- Holds the adjustable end stop behind a small slide.
- Datum: the body's rear face y = 0, centre x = 0, mounting face z = 0 (mm).
- Body: 31 wide, 11.7 high, with M2.5 threads at x = −0.2 and 11.8, z = 2.7 and 8.5.
- Stop: an M5 × 0.8 screw along y at x = 14, z = 14.7, locked by a nut 7 across flats on the rear.
- The table strikes it with 130 N, away from the body.
- The screw's soft 3.8 mm tip sits partly inside the thread's front end and bulges when struck.
- The cylinders' ends, at x = ±6.25 and 8 across, may be covered, as the bracket comes off for service.
- Room: z = 0 to 20, right edge at most x = 18, 7 deep.
- Quantity: 2,000 a year.

The stop sits above and outside the screws, so the piece is an L: a foot 21 mm wide on the body and an upright 8 mm wide for the M5 thread, with 1.5 mm of metal on each side of it.

At 5 mm thick the thread grips the screw over more than four turns, even with the tip partly inside it. Where the upright leaves the foot, 130 N at 3.7 mm bends it with 481 N mm over 33 mm³, about 14 MPa. A 2.5 mm radius eases that corner. If the upper right screw took the whole blow alone, it would see 130 × 14.2 / 8 = 231 N, with the foot's lower edge as the pivot. An M2.5 carries that easily.

Such low stress allows aluminium. I mill it from 6061-T6 flat bar, since the outline and all five holes come from one side.

The foot ends at x = −3, just past the heads of the left screws. A small chamfer at the thread's front keeps its edge off the tip as it bulges.

CAD program (FreeCAD, mm):

```python
"""Bracket."""

import math
import FreeCAD as App
import Part
from FreeCAD import Vector

edge_break = 0.2
M1_6 = 1.6
M2 = 2
M2_5 = 2.5
M5 = 5
clearance_d = {M1_6: 1.8, M2: 2.3, M2_5: 2.8}
bore_z = 5.6
bracket_x, bracket_z, bracket_w, bracket_h, bracket_t = -3, 0.5, 21, 19, 5
bracket_foot_h, upright_w, bracket_chamfer, bracket_r = 10.5, 8, 1.5, 2.5
bracket_screw_xs, bracket_screw_rise = (-0.2, 11.8), 5.8
bracket_screws = [(x, bore_z + s * bracket_screw_rise / 2) for x in bracket_screw_xs for s in (-1, 1)]
adjuster_x, adjuster_z = bracket_x + bracket_w - upright_w / 2, 14.7
FRONT = Vector(0, 1, 0)


def chamfer_mouth(x, z, d, width, angle=90):
    depth = width / math.tan(math.radians(angle / 2))
    return Part.makeCone(d / 2, d / 2 + width, depth, Vector(x, -depth, z), FRONT)


right = bracket_x + bracket_w
upright_x = right - upright_w
foot_top = bracket_z + bracket_foot_h
top = bracket_z + bracket_h

outline = [
    (bracket_x, bracket_z),
    (right, bracket_z),
    (right, top - bracket_chamfer),
    (right - bracket_chamfer, top),
    (upright_x + bracket_chamfer, top),
    (upright_x, top - bracket_chamfer),
    (upright_x, foot_top),
    (bracket_x, foot_top),
]
points = [Vector(x, 0, z) for x, z in outline]
bracket = Part.Face(Part.makePolygon(points + points[:1])).extrude(Vector(0, -bracket_t, 0))

inner_corner = Vector(upright_x, -bracket_t / 2, foot_top)
bracket = bracket.makeFillet(
    bracket_r, [e for e in bracket.Edges if (e.CenterOfMass - inner_corner).Length < 0.01]
)
bracket = bracket.makeChamfer(
    edge_break, [e for e in bracket.Edges if e.CenterOfMass.y < -bracket_t + 0.01]
)

for x, z in bracket_screws:
    bracket = bracket.cut(
        Part.makeCylinder(clearance_d[M2_5] / 2, bracket_t, Vector(x, -bracket_t, z), FRONT)
    )
bracket = bracket.cut(
    Part.makeCylinder(M5 / 2, bracket_t, Vector(adjuster_x, -bracket_t, adjuster_z), FRONT)
)
# keeps the thread's edge off the tip as it bulges
bracket = bracket.cut(chamfer_mouth(adjuster_x, adjuster_z, M5, edge_break))

result = bracket
Part.show(result)
```
